The moving table of a slide straddles a thin steel dust band, which rises through the table and must lie flat again outside it. A part on each end of the table sees to that; 10,000 a year. Sizes in mm: x from the table's end face, z from the slide's base.

- Table end: 60 wide, z 27.8 to 40, with M3 threads at y ±24.5, z 34. An open channel, 25.6 wide above z 32.5, runs in from there; it has no floor for the first 20.
- Band: 24 wide, 0.15 thick. It comes down to its seat at z 28.5 by x 6.2.
- The fixed body's top lies at z 27. The band's seat stands up from it, 27 wide at its foot and 26 at its top, and magnets in it hold the band down.
- A loose plate, 39 wide and 1 thick, lies in grooves in the table's top and must not slide out.
- At homing the part meets a metal stop at 48 mm/s, then 120 N.
- No longer than 10, or stroke is lost: its moves must end 2 short of the stops.
- Dust and chips lie on the band.

Because the part runs close over a steel band and also takes the homing stop, I choose acetal, which slides well and is tough. It is moulded along the stroke and parts at the face against the table.

It is 10 mm long. The passage underneath narrows toward the outer end and finishes in a lip at z 29.1, 0.45 mm above the lying band. The band is already down at 6.2 mm, so the lip touches only a part that lifts by more than 0.45 mm, and presses it back. It turns away chips thicker than that; dust and finer chips pass under it.

Two ribs reach 2 mm into the table's channel, with about 0.25 mm of play at each side, and guide the part on. The screws, whose holes are 3.2 mm at the table's face, then hold it sideways to 0.1 mm. Its full-height face closes the grooves and keeps the loose plate in. The M3 heads sink 7 mm, which leaves 3 mm of plastic under them and keeps them away from the stop. The inside is cored from the table's side, leaving a 2 mm front wall, so that the moulding cools evenly.

The model, in build123d:

```python
"""Band holder. The table's end cap: its lip presses the band back if it lifts. Its origin lies under the table's end face."""

from build123d import *

WIDTH = 60
TABLE_Z = 40  # top of the table above the base
SEAT_Z = 28.5  # the dust band's seat
CLEAR = {2.5: 2.9, 3: 3.4, 4: 4.5}
SUNK = {3: 6, 4: 7.5, 5: 9}  # counterbores for cap screws
DRAFT_RESIN = 0.6
TABLE_UNDER = 27.8
ARCH_W, ARCH_Z = 29, 29.2  # clears the band's seat
CHANNEL_W = 25.6
SIDE_Z = 34
NOSE_L = 10
NOSE_WALL = 2
NOSE_Y = 24.5
NOSE_SUNK = 7
BAND_T = 0.15
DOWN = (Align.CENTER, Align.CENTER, Align.MAX)
SIDES = (1, -1)


def across(x, y=0, z=0, way=1):
    """A place whose z axis points along the body."""
    return Location((x, y, z), (0, 90 * way, 0))


def tapered(plane, at, size, radius, depth, angle, root=0):
    """A drafted block with round corners, largest at the plane if the angle is positive; root rounds its far edges."""
    with BuildPart() as block:
        with BuildSketch(plane):
            with Locations(at):
                RectangleRounded(*size, radius)
        extrude(amount=depth, taper=angle)
        if root:
            fillet(block.faces().sort_by(Axis(plane.origin, plane.z_dir * depth))[-1].edges(), root)
    return block.part


LIP_Z = SEAT_Z + BAND_T + 0.45


def band_holder_room():
    """What the mould's core takes out of a band holder, from the table's side."""
    deep = NOSE_L - NOSE_WALL
    with BuildPart() as room:
        add(tapered(Plane.YZ, (0, TABLE_Z - NOSE_WALL - 7.5), (CHANNEL_W + 2.6, 15), 1, deep, 1, 0.6))
        for side in SIDES:
            add(tapered(Plane.YZ, (side * (NOSE_Y - 6.7), SIDE_Z + 0.2), (3.8, 7.6), 1, deep, 1, 0.6))
    return room.part


def band_holder_lip():
    """The band's way under a band holder, which narrows to the lip."""
    with BuildPart() as way:
        for x, wide, top in ((0, ARCH_W, ARCH_Z + 0.5), (NOSE_L - NOSE_WALL, ARCH_W - 0.8, ARCH_Z), (NOSE_L - 1, ARCH_W - 0.9, LIP_Z + 0.03), (NOSE_L, ARCH_W - 1, LIP_Z)):
            with BuildSketch(Plane.YZ.offset(x)):
                with Locations((0, top)):
                    Rectangle(wide, 8 - x / 2, align=(Align.CENTER, Align.MAX))
        loft(ruled=True)
    return way.part


with BuildPart() as nose:
    add(tapered(Plane.YZ, (0, (TABLE_UNDER + TABLE_Z) / 2), (WIDTH, TABLE_Z - TABLE_UNDER), 1, NOSE_L, DRAFT_RESIN))
    chamfer(nose.faces().sort_by(Axis.X)[-1].edges(), 0.5)
    add(band_holder_lip(), mode=Mode.SUBTRACT)
    add(band_holder_room(), mode=Mode.SUBTRACT)
    for side in SIDES:  # two ribs find the table's channel
        add(tapered(Plane.YZ.offset(NOSE_L - 1), (side * (CHANNEL_W / 2 - 1.05), SIDE_Z + 0.5), (1.8, 4.2), 0.5, -NOSE_L - 1, DRAFT_RESIN))
    with Locations(*[across(NOSE_L, side * NOSE_Y, SIDE_Z) for side in SIDES]):
        Cone(SUNK[3] / 2, SUNK[3] / 2 + 0.1, NOSE_SUNK, align=DOWN, mode=Mode.SUBTRACT)
        Cone(CLEAR[3] / 2 - 0.1, CLEAR[3] / 2, NOSE_L, align=DOWN, mode=Mode.SUBTRACT)

result = nose.part
```
